- Carries a line marker's spray gear beside the robot, and covers it from above and on its outer side.
- Datum: the middle of the painted line (x, outward positive), the front face of the robot's cross bar (y, rearward), and the hood's top (z).
- Cross bar: its front face runs from z -16 to -66 and ends at x 92. It has M8 threads at x -66 and 30, z -41.
- The gear hangs from two M8 hand knobs at x 0, y 44 and 110.
- A seat plate lies under the top, with M4 threads at (-69, 41), (69, 41), (44, 118) and (75, 118).
- The gear's frame reaches x 96.
- Loads: gear of about 3 kg, and 200 N from a hand on the rear knob.
- Sun, paint, hose water. 1,000 a year.

The hood is a bracket and a cover at once, so I fold it from one sheet: a top, a 60 mm front flange that bolts to the cross bar, and an 80 mm outer flange that shields the gear. It is 206 mm wide and clears the frame by 1 mm.

The fold at the bar is the critical section. A 200 N hand at 110 mm gives 22 N m and the gear adds 2 N m. Over 197 mm of 3 mm sheet that is about 82 MPa, under half the yield of 5052-H32.

The two flanges stop short of their common corner, which leaves the folds free of each other and needs no weld. The knobs get 9 mm holes and the seat's screws 4.5 mm. The rear edge has a notch from x -28 to 83. After folding it is tumbled, since hands reach round its edges, and powder coated.

The part in FreeCAD (millimetres):

```python
"""Sprayer hood. Here y runs forward, and the cross bar's front face lies at y 391; x and z are the brief's."""

import math

import FreeCAD as App
import Part
from FreeCAD import Vector

BEND_R = {2: 2, 3: 4, 4: 5}  # inside radius for each thickness
CLEAR = {3: 3.4, 4: 4.5, 5: 5.5, 6: 6.6, 8: 9, 12: 12.5}
TUB_T = 4
TUB_FRONT = 367
OUTRIGGER = (20, 50)
OUTRIGGER_Z = 209
HOOD_T, HOOD_Z, HOOD_X, HOOD_REAR, HOOD_NOTCH = 3, 250, (-106, 100), 246, (-28, 83, 262)
HOOD_SCREWS, KNOBS_Y = (-66, 30), (281, 347)
SEAT_SCREWS = [(-69, 350), (69, 350), (44, 273), (75, 273)]
NOSE_WALL = TUB_FRONT + TUB_T


def folded(start, end, bottom, t, place):
    """The section of a sheet of thickness t, level from start to end and bent down to bottom."""
    inner = BEND_R[t]
    outer = inner + t
    c = end - outer  # the bend's centre is at (c, -outer)
    k = math.sqrt(0.5)

    def line(a, b):
        return Part.LineSegment(place(*a), place(*b)).toShape()

    def bend(r, a, b):
        return Part.Arc(place(*a), place(c + r * k, -outer + r * k), place(*b)).toShape()

    return Part.Face(Part.Wire([
        line((start, 0), (c, 0)),
        bend(outer, (c, 0), (end, -outer)),
        line((end, -outer), (end, bottom)),
        line((end, bottom), (end - t, bottom)),
        line((end - t, bottom), (end - t, -outer)),
        bend(inner, (end - t, -outer), (c, -t)),
        line((c, -t), (start, -t)),
        line((start, -t), (start, 0)),
    ]))


HOOD_FRONT = NOSE_WALL + OUTRIGGER[0]

relief = BEND_R[HOOD_T] + HOOD_T + 2
x, y = HOOD_X[1] - relief, HOOD_FRONT + HOOD_T - relief

front = folded(HOOD_REAR, HOOD_FRONT + HOOD_T, -60, HOOD_T, lambda u, z: Vector(HOOD_X[0], u, z))
side = folded(x, HOOD_X[1], -80, HOOD_T, lambda u, z: Vector(u, HOOD_REAR, z))
hood = front.extrude(Vector(x - HOOD_X[0], 0, 0))
hood = hood.fuse(side.extrude(Vector(0, y - HOOD_REAR, 0))).removeSplitter()

notch = Part.makeBox(
    HOOD_NOTCH[1] - HOOD_NOTCH[0], HOOD_NOTCH[2] - HOOD_REAR + 10, HOOD_T,
    Vector(HOOD_NOTCH[0], HOOD_REAR - 10, -HOOD_T))
notch = notch.makeFillet(2, [e for e in notch.Edges if e.BoundBox.ZLength > HOOD_T / 2])

cuts = [notch]
cuts += [Part.makeCylinder(CLEAR[8] / 2, HOOD_T, Vector(0, ky, -HOOD_T)) for ky in KNOBS_Y]
cuts += [Part.makeCylinder(CLEAR[4] / 2, HOOD_T, Vector(sx, sy, -HOOD_T)) for sx, sy in SEAT_SCREWS]
cuts += [
    Part.makeCylinder(CLEAR[8] / 2, HOOD_T, Vector(sx, HOOD_FRONT, OUTRIGGER_Z - HOOD_Z), Vector(0, 1, 0))
    for sx in HOOD_SCREWS
]
for tool in cuts:
    hood = hood.cut(tool)

result = hood.removeSplitter()
Part.show(result)
```
